This is the last rotating piece of a robot arm: grippers bolt to it. Datum: the wrist reducer's output face, z toward the tool, in mm.

- Reducer output: 64 across, eight M3 threads on a 57 circle.
- Tool face at z 16, to ISO 9409-1-40-4-M6: pilot 50, bore 25, four M6 on a 40 circle, a 6 dowel on the same circle.
- A lip seal in the wrist runs on a diameter of 70, from z −3 to 5; a fixed plate in front of it ends at z 9.
- A fixed tube, 16 outside, passes through the middle with the hose. A 16 x 22 x 4 seal closes the gap to it.

Peak loads are 44 N m of twist and 56 N m of tilt, at up to 610°/s. Grease behind must never reach the cartons below. Tools are changed often. Yearly: 1,000.

Tool changes wear threads, and a seal lip wears the rim, so the flange is C45 and not aluminium. All its working diameters are round and coaxial, which makes it a turned part. Nickel, 5 µm thick, keeps rust off.

Behind, a lip 3 mm deep centres the flange on the reducer's output. The 70 mm rim over it is the seal's track and ends at z 10, 1 mm beyond the fixed plate. From there the 50 mm pilot rises to the tool face.

Eight M3 screws are sunk into the step between the two diameters, so they can be reached before the tool is on. At 2.2 kN each they hold 8 x 2,200 x 0.15 x 0.0285 = 75 N m by friction, against 44.

The M6 threads are 10 mm deep and blind, so no grease creeps out along them. The M3 holes go right through to the joint with the reducer, so the flange is bedded there on liquid gasket; without it, grease could creep out past the screws. A 22 mm bore holds the inner seal behind the standard 25 mm bore.

CAD program (build123d, mm):

```python
"""Tool flange."""

import math
from collections import namedtuple
from build123d import *

def top(z, x=0, y=0):
    return Plane((x, y, z), (1, 0, 0), (0, 0, 1))


def polar(radius, angle, x=0, y=0):
    return x + radius * math.cos(math.radians(angle)), y + radius * math.sin(math.radians(angle))


def bolt_circle(d, count, start=None):
    return [polar(d / 2, (180 / count if start is None else start) + 360 * k / count) for k in range(count)]


def normals(outline):
    """The outward direction, in degrees, of the tangent that leaves each circle."""
    return [math.degrees(math.atan2(b[1] - a[1], b[0] - a[0]) - math.acos((a[2] - b[2]) / math.dist(a[:2], b[:2])))
            for a, b in zip(outline, outline[1:] + outline[:1])]


Cut = namedtuple("Cut", "name kind face size depth at", defaults=[[(0, 0)]])
LEAD_IN = 0.5
FIT = 0.03  # play of a pilot in a bored seat
PRESS = 0.02  # interference of dowels
PITCH = {3: 0.5, 4: 0.7, 5: 0.8, 6: 1, 8: 1.25, 10: 1.5, 12: 1.75, 14: 1, 16: 2, 18: 1.5}
CLEAR = {3: 3.4, 4: 4.5, 5: 5.5, 6: 6.6, 8: 9, 10: 11, 12: 13.5, 16: 18}
CAP_HEAD = {3: (5.5, 2.5), 4: (7, 3), 5: (8.5, 4), 6: (10, 5), 8: (13, 6), 10: (16, 8), 12: (18, 10), 16: (24, 14)}  # ISO 4762: head, key
WASHERS = {4: (4.3, 9, 0.8), 10: (10.5, 20, 2), 12: (13, 24, 2.5)}  # ISO 7089, 300 HV: bore, outside, thickness
Wave = namedtuple("Wave", "d flange pilot pilot_h output out circle out_circle out_count screw shaft shaft_l hollow grams")
WRIST_REDUCER = Wave(80, 16, 64, 8, 64, 28, 72, 57, 8, 3, 25, 20, 19, 750)


def output_holes(reducer):
    return bolt_circle(reducer.out_circle, reducer.out_count)


TWIST_SEAL = (70, 85, 8)
HOSE_SEAL = (16, 22, 4)


def sleeve(bore, d, z0, z1):
    return [(bore / 2, z0), (d / 2, z0), (d / 2, z1), (bore / 2, z1)]


def stepped(z0, outside, inside):
    """A profile from z0 up: (diameter, z where it ends) for the outside and for the bore."""
    def wall(steps):
        starts = [z0] + [z for _, z in steps]
        return [point for (d, z), start in zip(steps, starts) for point in ((d / 2, start), (d / 2, z))]
    return wall(outside) + wall(inside)[::-1]


def sunk_screws(z, height, grip, screw, points):
    return [Cut("counterbores", "spot", top(z), (CAP_HEAD[screw][0] if screw < 10 else WASHERS[screw][1]) + 1, height, points),
            Cut("screw holes", "drill", top(z), CLEAR[screw], grip + 1, points)]


FLANGE_T, FLANGE_PILOT, FLANGE_BORE, TOOL_SCREWS, TOOL_DOWEL = 16, 50, 25, bolt_circle(40, 4), (20, 0)
TOOL_FLANGE = stepped(-3, [(TWIST_SEAL[0] - FIT, 10), (FLANGE_PILOT - FIT, FLANGE_T)],
                      [(WRIST_REDUCER.output, 0), (WRIST_REDUCER.hollow, 2), (HOSE_SEAL[1], 10), (FLANGE_BORE, FLANGE_T)])
TOOL_FLANGE_CUTS = [*sunk_screws(5, 5, 5, 3, output_holes(WRIST_REDUCER)),
                    Cut("tool screws", "tap", top(FLANGE_T), 6, 10, TOOL_SCREWS),
                    Cut("dowel", "ream", top(FLANGE_T), 6 - PRESS, 7, [TOOL_DOWEL])]


def arcs(outline):
    """Each circle of an outline with the direction where its arc starts, and its sweep."""
    ways = normals(outline)
    return [(x, y, r, ways[k - 1], (ways[k] - ways[k - 1]) % math.copysign(360, r)) for k, (x, y, r) in enumerate(outline)]


def sketch(outline, inset=0):
    spans = [[polar(r - inset, start + sweep * f, x, y) for f in (0, 0.5, 1)] for x, y, r, start, sweep in arcs(outline)]
    with BuildSketch() as flat:
        with BuildLine():
            for k, span in enumerate(spans):
                Line(spans[k - 1][2], span[0])
                ThreePointArc(*span)
        make_face()
    return flat.face()


def blended(points):
    """Lines and arcs through points (u, v), or (u, v, radius) where the corner is blended."""
    edges, here = [], Vector(*points[0])
    for before, point, after in zip(points, points[1:], points[2:] + [None]):
        corner = Vector(*point[:2])
        if len(point) == 2:
            edges.append(Edge.make_line(here, corner))
            here = corner
            continue
        a, b = ((Vector(*p[:2]) - corner).normalized() for p in (before, after))
        reach = point[2] / math.tan(math.radians(a.get_angle(b)) / 2)
        edges += [Edge.make_line(here, corner + a * reach), Edge.make_tangent_arc(corner + a * reach, -a, corner + b * reach)]
        here = corner + b * reach
    return edges


def drum(points, plane=Plane.XY):
    """A body of revolution about a plane's normal, through points (r, z) or (r, z, blend radius)."""
    return plane * Solid.revolve(Plane.XZ * Face(Wire(blended(points + points[:1]))), 360, Axis.Z)


def broken(profile, size=LEAD_IN):
    """A turned profile (r, z), anticlockwise, with a lead-in on every square outside corner."""
    out = []
    for k, point in enumerate(profile):
        a, b = (Vector(*p) - Vector(*point) for p in (profile[k - 1], profile[(k + 1) % len(profile)]))
        if point[0] > 0 and b.cross(a).Z > 0 and abs(a.dot(b)) < 1e-6 and min(a.length, b.length) > 2.2 * size:
            out += [tuple(Vector(*point) + way.normalized() * size)[:2] for way in (a, b)]
        else:
            out.append(point)
    return out


def turn(profile, size=LEAD_IN):
    revolve(Plane.XZ * Face(Wire.make_polygon(broken(profile, size))), Axis.Z)


def places(face, points):
    return [face.location * Pos(*point) for point in points]


def pilot_drill(cut):
    """Diameter and full depth of the drill that makes a hole, or goes before its tap or reamer."""
    if cut.kind == "tap":
        return round(cut.size - PITCH[cut.size], 1), cut.depth + 2 * PITCH[cut.size]
    return (round(cut.size - 0.2, 1) if cut.size < 13 else math.floor(cut.size) - 0.25, cut.depth + 1) if cut.kind == "ream" else (cut.size, cut.depth)


def hole_profile(cut):
    r = cut.size / 2
    if cut.kind == "spot":
        return sleeve(0, cut.size, 0, cut.depth)
    if cut.kind == "bore":
        return sleeve(0, cut.size, -cut.depth, 0)
    if cut.kind == "seat":
        return [(0, -cut.depth), (r, -cut.depth), (r, -LEAD_IN), (r + LEAD_IN, 0), (0, 0)]
    d, depth = pilot_drill(cut)
    step = [] if cut.kind == "drill" else [(d / 2, -cut.depth), (r, -cut.depth)]
    return [(0, -depth - 0.3 * d), (d / 2, -depth), *step, (r, 0), (0, 0)]


def machine(cuts):
    for cut in cuts:
        if cut.kind in ("face", "pocket"):
            extrude(cut.face * sketch(cut.size), cut.depth, cut.face.z_dir, mode=Mode.SUBTRACT)
        elif cut.kind == "slot":
            extrude(cut.face * sketch(cut.size), cut.depth, -cut.face.z_dir, mode=Mode.SUBTRACT)
        else:
            add([place * drum(hole_profile(cut)) for place in places(cut.face, cut.at)], mode=Mode.SUBTRACT)


profile = TOOL_FLANGE
cuts = TOOL_FLANGE_CUTS
lead_in = LEAD_IN

with BuildPart() as piece:
    turn(profile, lead_in)
    machine(cuts)

result = piece.part
```
